- Dry pressure case for a glider's propeller motor, in the flooded tail. Sea at 15.1 MPa all round.
- Distances from the front end. A lid plugs the front: spigot 47.94 mm, 10 mm long, with an O-ring.
- The rear end is at 178 mm. A sealed cup, 51.94 mm in diameter, sits from 163 to 176 mm, and a bearing carrier's spigot fills the last 2 mm.
- Lid and carrier are each held by six M4 screws on a 61 mm circle, reaching 8 mm in.
- Motor: 32 mm x 95 mm, hung forward from a ring 47.9 mm in diameter whose front face is at 113 mm. The ring has four M4 threads at 20 mm radius, screwed from the front.
- Behind the ring a 46 mm rotor turns.
- The tail slides over it with 36 mm of radius free.
- 20 a year.

A 48 mm bore fits lid and ring and gives the rotor 1 mm of air. Between the ends the outside is turned down to 56 mm. The 4 mm wall carries 15.1 x 28 / 4 = 106 MPa, well within 6061-T6, and a long tube of these sizes buckles only above 50 MPa. The waist saves 0.5 kg.

Both ends stay 70 mm across for 18 mm, because the M4 threads, 10 mm deep plus their drill points, need metal round them. At the rear the bore opens to 52 mm for the last 15 mm. The step it leaves stops the cup, which the sea pushes inward.

The motor's ring rests on a shelf 6 mm thick, left standing in the bore. Its 32.6 mm hole lets the motor pass forward, and four clearance holes take the screws.

Since the shelf blocks the way, the piece is bored from both ends to it, out of heavy-wall tube. Black anodising protects it.

The model, in CadQuery:

```python
"""Thruster housing."""

import math
import cadquery as cq

PITCH = {3: 0.5, 4: 0.7, 5: 0.8, 6: 1, 8: 1, 10: 1.5, 12: 1, 16: 1, 9.73: 0.907, 11.11: 1.27}  # M8, M12 and M16 are fine
CLEAR = {3: 3.4, 4: 4.5, 5: 5.5, 6: 6.6, 10: 11}

THRUST_PLATE, THRUST_PLATE_T, THRUST_LID_T = 1962, 6, 6
HOUSING = THRUST_PLATE + THRUST_PLATE_T + THRUST_LID_T
HOUSING_L, HOUSING_D, HOUSING_WAIST, HOUSING_BORE, CUP_SEAT = 178, 70, 56, 48, 52
HOUSING_SCREWS, RING_SCREWS = (30.5, 6), (20, 4)  # radius, count
MOTOR_RING = 2087


def groove(radius, bottom, start, end):
    """The points of a square groove in a half section."""
    return [(radius, start), (bottom, start), (bottom, end), (radius, end)]


def post(ring, d, start, end):
    """Cylinders along Z."""
    radius, count = ring
    return (
        cq.Workplane("XY", origin=(0, 0, start))
        .polarArray(radius, 0, 360, count)
        .circle(d / 2)
        .extrude(end - start)
    )


def tap_drill(d):
    return round((d - PITCH[d]) * 20) / 20


def blind_thread(ring, d, start, end):
    """Threads from start to end, drilled three pitches further."""
    drilled = end + math.copysign(3 * PITCH[d], end - start)
    return post(ring, d, start, end).union(post(ring, tap_drill(d), end, drilled))


SHELF, SHELF_T, CUP_FLANGE = MOTOR_RING - HOUSING, 6, 13
HOUSING_SECTION = [
    (HOUSING_BORE / 2, 0.8),
    (HOUSING_BORE / 2 + 0.8, 0),
    (HOUSING_D / 2 - 0.3, 0),
    (HOUSING_D / 2, 0.3),
    *groove(HOUSING_D / 2, HOUSING_WAIST / 2, 18, HOUSING_L - 18),
    (HOUSING_D / 2, HOUSING_L - 0.3),
    (HOUSING_D / 2 - 0.3, HOUSING_L),
    (CUP_SEAT / 2 + 0.8, HOUSING_L),
    (CUP_SEAT / 2, HOUSING_L - 0.8),
    (CUP_SEAT / 2, HOUSING_L - 2 - CUP_FLANGE),
    (HOUSING_BORE / 2, HOUSING_L - 2 - CUP_FLANGE),
    *groove(HOUSING_BORE / 2, 16.3, SHELF, SHELF - SHELF_T),
]

result = (
    cq.Workplane("XZ")
    .polyline(HOUSING_SECTION)
    .close()
    .revolve(360, (0, 0, 0), (0, 1, 0))
    .cut(blind_thread(HOUSING_SCREWS, 4, 0, 10))
    .cut(blind_thread(HOUSING_SCREWS, 4, HOUSING_L, HOUSING_L - 10))
    .cut(post(RING_SCREWS, CLEAR[4], SHELF - SHELF_T, SHELF))
)
```
